Four long bolts hold the pressed steel casing of a water pump against its motor. This part passes their force to the casing's closed front end.

The datum is the casing's flat front face; "ahead" is away from the motor.
- Casing: 133 mm outside, with a 6 mm outside radius at the front corner.
- Bolts: M8 socket heads, 13 mm across and 8 mm high, on a 103 mm square. They bear 6 mm ahead of the datum.
- Welded sockets pass through: one 41 mm across on the axis, and two 24 mm across, 47 mm above and below it. Weld beads need 4.5 mm at their roots.
- Loads: each bolt is tightened to about 10 kN. At 16 bar the casing end pushes with 20.9 kN.
- Room: the base is 75 mm below the axis. Stay less than 21 mm ahead of the datum, where the pipe fitting starts.
- Damp rooms up to 40 °C; no contact with the pumped water.
- 20,000 a year.

The hard part is bending: three holes lie in one vertical line, between bolts 51.5 mm to either side. I choose ductile iron for its strength, sand cast with 1.5° of draft, then milled at the seat and bolt holes. Paint protects it from damp.

With the bolts tight and 16 bar inside, the moment across the holes is about 20 x 51.5 − 10.4 x 27 − 9.6 x 41 = 356 N·m. Some 40 mm of metal is left there. The plate is 17 mm thick, 14 mm of it ahead of the casing, and a 5 mm rib runs along the holes. The stress is then 356,000 / (40 x 19² / 6) = 150 MPa. Without the rib it would exceed 200 MPa.

The seat follows the casing's corner radius, so the bolts press over the wall and not on the thin end. Pads behind the bolts leave 10.5 mm of iron under the heads, which are sunk flush.

The holes clear the sockets by at least 1.7 mm, with chamfers for the weld beads. At 143 mm high, the flange clears the base by 3.5 mm.

The model, in build123d:

```python
"""Clamp flange.

z = 0 lies 3 mm behind the casing's front face, z points ahead and y up. A size that ends in _Y is a distance along the shaft from the far end of the motor.
"""

from math import sqrt
from build123d import *

CLEAR = {4: 4.5, 5: 5.5, 6: 6.6, 8: 9}
STAY_AT = 51.5
STAY_HEAD_Y = 290
SAND_DRAFT = 1.5
CLAMP_Y, CLAMP_T, CLAMP_HALF, CLAMP_SIDE_R, CLAMP_CORNER_R = 281, 17, 71.5, 200, 25
CLAMP_PAD_R, CLAMP_PAD_H = 17, 1.5
CLAMP_RIB, CLAMP_RIB_H, SOCKET_PLAY, BEAD_ROOM = (136, 58), 5, 1.5, 4.5
SLEEVE_D, SLEEVE_T, SLEEVE_FACE_Y, SLEEVE_BEND = 133, 2, 284, 4
PORT = dict(outside=41, thread=33.25, pitch=2.309, depth=19, core=30.3, relief=34, spigot=37, reach=SLEEVE_T + 3)  # Rp 1, ISO 7/1
PLUG = dict(outside=24, thread=16.66, pitch=1.337, depth=13, core=14.9, relief=17.2, spigot=20, reach=SLEEVE_T)  # G 3/8, ISO 228
PLUG_R = 47
UP = (Align.CENTER, Align.CENTER, Align.MIN)
DOWN = (Align.CENTER, Align.CENTER, Align.MAX)
CUT = Mode.SUBTRACT


def cushion(half, side_r, corner_r):
    """A square with bowed sides and round corners."""
    with BuildSketch() as outline:
        with BuildLine():
            bow = side_r - half
            corner = sqrt(side_r**2 / 2 - bow**2 / 4) - bow / 2
            for turn in range(0, 360, 90):
                ThreePointArc(*[Vector(p).rotate(Axis.Z, turn) for p in ((corner, -corner), (half, 0), (corner, corner))])
        make_face()
        fillet(outline.vertices(), corner_r)
    return outline.sketch


def corner_centre(half, side_r, corner_r):
    """How far the centre of a corner lies from the middle of that square."""
    bow, reach = side_r - half, side_r - corner_r
    return sqrt(reach**2 - bow**2 / 2) - bow / sqrt(2)


CLAMP_SEAT_R = SLEEVE_D / 2 + 0.05
SOCKETS = [(PORT["outside"] / 2, 0), (PLUG["outside"] / 2, PLUG_R), (PLUG["outside"] / 2, -PLUG_R)]  # (radius, height over the shaft)


def clamp_casting():
    """z = 0 is the face toward the motor. The rib carries the pressure past the three socket holes."""
    with BuildPart() as clamp:
        with BuildSketch():
            add(cushion(CLAMP_HALF, CLAMP_SIDE_R, CLAMP_CORNER_R))
        extrude(amount=CLAMP_T, taper=SAND_DRAFT)
        with BuildSketch(Plane.XY.offset(CLAMP_T)):
            SlotOverall(*CLAMP_RIB, rotation=90)
        extrude(amount=CLAMP_RIB_H, taper=5)
        with BuildPart():  # pads round the staybolts
            with GridLocations(2 * STAY_AT, 2 * STAY_AT, 2, 2):
                Cone(CLAMP_PAD_R - 0.2, CLAMP_PAD_R, CLAMP_PAD_H, align=DOWN)
            with PolarLocations(corner_centre(CLAMP_HALF, CLAMP_SIDE_R, CLAMP_CORNER_R), 4, 45):
                Cone(CLAMP_CORNER_R - 0.4, CLAMP_CORNER_R - 0.2, CLAMP_PAD_H, align=DOWN, mode=Mode.INTERSECT)
            Cone(CLAMP_SEAT_R + 0.7, CLAMP_SEAT_R + 0.5, CLAMP_PAD_H, align=DOWN, mode=CUT)
        for r, y in SOCKETS:
            with Locations((0, y)):
                Cone(r + SOCKET_PLAY, r + SOCKET_PLAY + 0.8, CLAMP_T + CLAMP_RIB_H, align=UP, mode=CUT)
    return clamp.part


sink = SLEEVE_FACE_Y - CLAMP_Y + BEAD_ROOM
with BuildPart() as clamp:
    add(clamp_casting())
    with BuildPart(mode=CUT) as seat:  # it follows the corner of the sleeve, so that the bolts bear over the wall
        with Locations((0, 0, SLEEVE_FACE_Y - CLAMP_Y)):
            Cylinder(CLAMP_SEAT_R, CLAMP_T, align=DOWN)
        fillet(seat.edges().sort_by(Axis.Z)[-1], SLEEVE_BEND + SLEEVE_T)
    for r, y in SOCKETS:  # chamfers clear the weld beads
        with Locations((0, y)):
            Cone(r + sink, r, sink, align=UP, mode=CUT)
    with Locations((0, 0, CLAMP_T)), GridLocations(2 * STAY_AT, 2 * STAY_AT, 2, 2):
        CounterBoreHole(CLEAR[8] / 2, 7, CLAMP_Y + CLAMP_T - STAY_HEAD_Y)

result = clamp.part
```
